Each wheel of a field robot has a motor in its hub, and the fixed axle must be kept from turning in a 4 mm aluminium leg. The axle is 16 mm in diameter with two flats 12 mm apart, facing fore and aft. The leg offers one 8.4 mm hole for an M8 bolt, 55 mm straight above the axle. The part lies on the leg's outer face, under the axle nut, which measures 24 mm across its flats. Peak torque is 130 N m in both directions; two such parts share it, but play may bring one into contact first. Mud and water reach it. Make 800 a year.

Pressure on the flats decides this part. Each flat is 10.6 mm long, so 130 N m on one plate is a couple of about 18 kN at a 7 mm arm. On half a flat and 8 mm of thickness the pressure peaks near 870 MPa. Mild steel would be crushed, so I use 450 HB wear steel, 8 mm thick.

The slot is 12.2 mm across the flats. With the play at the bolt, the axle turns only about 1.5 degrees before it bears. The bolt hole is a close 8.4 mm, and the bolt takes 130/0.055 = 2.4 kN.

The outline tapers from about 46 mm at the axle to 30 mm at the bolt, with about 10 mm of steel beyond the hole. It is laser-cut flat and has no bends, which suits a hard steel. Zinc flake protects it with a coat of about 10 µm, thin enough for the slot.

The model, in CadQuery:

```python
"""Torque plate."""

import cadquery as cq

AXLE_D = 16
AXLE_FLATS = 12
TORQUE_ARM, TORQUE_T, TORQUE_HOLE = 55, 8, 8.4  # ISO 273 close hole for M8

plate = (
    cq.Workplane("XY")
    .polyline([(-26, -22), (26, -22), (13, TORQUE_ARM + 14), (-13, TORQUE_ARM + 14)])
    .close()
    .extrude(TORQUE_T)
)
plate = plate.edges("|Z").edges("<Y").fillet(14)
plate = plate.edges("|Z").edges(">Y").fillet(10)
plate = plate.cut(
    cq.Workplane("XY").center(0, TORQUE_ARM).circle(TORQUE_HOLE / 2).extrude(TORQUE_T)
)

# takes the axle's flats
axle = (
    cq.Workplane("XY")
    .circle(AXLE_D / 2 + 0.2)
    .extrude(TORQUE_T)
    .intersect(cq.Workplane("XY").rect(AXLE_FLATS + 0.2, 2 * AXLE_D).extrude(TORQUE_T))
)

result = plate.cut(axle)
```
